A servo motor's shaft gives 0.955 N m at peak and turns at up to 6,000 rpm, with 78 N across it 20 mm ahead of the motor's mounting face and 49 N pushing it inward. Ahead of that face it is 8 h6, ends at 25 mm, takes a 3 x 3 x 14 key centred at 16.5 mm and an M3 screw in its end, and runs in a seal lip between 2 and 7 mm. Behind the face it carries a bearing of 10 mm bore from 2 to 8 mm, a rotor core of 12 mm bore from 9 to 23 mm, a bearing of 8 mm bore from 35 to 41 mm, and behind that an encoder hub of 6 mm bore and 5 mm depth, drawn by an M3 screw against a shim on the bearing's inner ring.

C45 is strong enough and can be hardened where the seal runs. The shaft is turned from both ends, its keyway milled and its seats ground between 60° centres.

A 13.5 mm collar between the front bearing and the core is the largest step. From there the diameters fall toward both ends, so the front bearing goes on from the front, and the core, rear bearing and hub from the rear. An 11 mm neck gives the rear bearing its shoulder. The rear journal ends 0.3 mm inside its bearing, so the hub's screw clamps the ring and not the shaft's step.

Ground shoulders have reliefs 1 mm wide and 0.2 mm deep for the wheel. The one behind the output end leaves 7.6 mm, the section that the side load stresses most: 78 x 21.5 / 43 mm³ = 39 MPa in bending. The hub's screw stresses the relief round its thread more, but steadily: tightened to 0.8 N m it pulls with about 800 / (0.2 x 3) = 1,330 N, and between 5.6 mm outside and 3 mm inside that is 1,330 / 17.6 mm² = 76 MPa. C45 yields above 300 MPa. The keyway starts at 9.5 mm, clear of the seal's track.

The model, in OpenSCAD:

```openscad
// Shaft.

$fn = 96;
eps = 0.01;

HOUSING_L = 35.5;
EDGE = 0.3;
M3 = 3;
M3_PITCH = 0.5;
FRONT_BORE = 10;
REAR_BORE = 8;
BEARING_W = 6;
JOURNAL_GRIP = 0.005;
WAVE_H = 1.2;
WAVE_SEAT_Z = -0.8;
FRONT_BEARING_Z = WAVE_SEAT_Z - WAVE_H - BEARING_W;  // its rear face
REAR_BOSS_H = 0.3;
BEARING_PROUD = 0.2;  // the rear bearing's outer ring stands this far out of its seat in the motor's rear bracket
REAR_FLOOR = REAR_BOSS_H + BEARING_PROUD - BEARING_W;
REAR_BEARING_Z = REAR_FLOOR - HOUSING_L;
STACK_Z = -9;
SHEET = 0.5;
SHEETS = 26;
STACK_L = SHEET * SHEETS;
CORE_BORE = 12;
CORE_GRIP = 0.02;
CORE_RIM_T = 1;
CORE_L = STACK_L + CORE_RIM_T;
SHAFT_D = 8;
SHAFT_L = 25;
SHAFT_CHAMFER = 0.5;
END_THREAD_L = 6;
KEY_W = 3;
KEY_L = 14;
KEY_SEAT = 1.8;
KEY_Z = 16.5;
KEY_SEAT_W = KEY_W - 0.02;  // the middle of P9
JOURNAL_Z = -1.5;
COLLAR_D = 13.5;
NECK_D = 11;
STUB_D = 6;
STUB_L = 5;
CLAMP_GAP = 0.3;
RELIEF_W = 1;
RELIEF_DEPTH = 0.2;
HUB_THREAD_L = 6.5;
CENTRE_D = 3.6;  // 60 degree centres, on which the shaft is ground
STUB_Z = REAR_BEARING_Z + CLAMP_GAP;
SHAFT_END_Z = STUB_Z - STUB_L;
HUB_PLAY = 0.012;

function slope(length, angle) = length * tan(angle);

function drilled_depth(pitch, thread) = thread + 3 * pitch;

// The half section of a blind tapped hole from z = 0 upward, with the drill's point.
module tapped(d, pitch, thread) {
    drill = (d - pitch) / 2;
    deep = drilled_depth(pitch, thread);
    polygon([[0, -eps], [d / 2, -eps], [d / 2, thread], [drill, thread], [drill, deep], [0, deep + slope(drill, 20)]]);
}

// The half section of a centre from z = 0 upward.
module centre() {
    polygon([[0, -eps], [CENTRE_D / 2, -eps], [CENTRE_D / 2, 0], [0, slope(CENTRE_D / 2, 60)]]);
}

module end_hole(thread) {
    rotate_extrude() {
        tapped(M3, M3_PITCH, thread);
        centre();
    }
}

// [diameter, z of the rear end]
SHAFT_STEPS = [
    [SHAFT_D, JOURNAL_Z],
    [FRONT_BORE + JOURNAL_GRIP, FRONT_BEARING_Z],
    [COLLAR_D, STACK_Z],
    [CORE_BORE + CORE_GRIP, STACK_Z - CORE_L],
    [NECK_D, REAR_BEARING_Z + BEARING_W],
    [REAR_BORE + JOURNAL_GRIP, STUB_Z],
    [STUB_D - HUB_PLAY, SHAFT_END_Z]
];
// [diameter, z of the rear side]
RELIEFS = [
    [SHAFT_D, JOURNAL_Z],
    [FRONT_BORE, FRONT_BEARING_Z],
    [CORE_BORE, STACK_Z - RELIEF_W],
    [REAR_BORE, REAR_BEARING_Z + BEARING_W - RELIEF_W],
    [STUB_D, STUB_Z - RELIEF_W]
];

// [radius, z] from the tip to the encoder's end, with a lead-in at each step.
function shaft_outline() = [
    [SHAFT_D / 2 - SHAFT_CHAMFER, SHAFT_L],
    [SHAFT_D / 2, SHAFT_L - SHAFT_CHAMFER],
    for (i = [0 : len(SHAFT_STEPS) - 1])
        let (
            r = SHAFT_STEPS[i][0] / 2,
            z = SHAFT_STEPS[i][1],
            after = i < len(SHAFT_STEPS) - 1 ? SHAFT_STEPS[i + 1][0] / 2 : 0
        )
        each after > r
            ? [[r, z], [after - EDGE, z], [after, z - EDGE]]
            : [[r, z + EDGE], [r - EDGE, z], if (after > 0) [after, z]]
];

module key_seat() {
    translate([0, SHAFT_D / 2 - KEY_SEAT, KEY_Z])
        rotate([-90, 0, 0])
            linear_extrude(KEY_W)
                hull()
                    for (side = [-1, 1])
                        translate([0, side * (KEY_L - KEY_SEAT_W) / 2])
                            circle(d = KEY_SEAT_W);
}

module shaft() {
    difference() {
        rotate_extrude()
            difference() {
                polygon(concat([[0, SHAFT_L]], shaft_outline(), [[0, SHAFT_END_Z]]));
                for (relief = RELIEFS)
                    translate([relief[0] / 2 - RELIEF_DEPTH, relief[1]])
                        square([COLLAR_D, RELIEF_W]);
            }
        key_seat();
        translate([0, 0, SHAFT_L])
            rotate([180, 0, 0])
                end_hole(END_THREAD_L);
        translate([0, 0, SHAFT_END_Z])
            end_hole(HUB_THREAD_L);
    }
}

shaft();
```
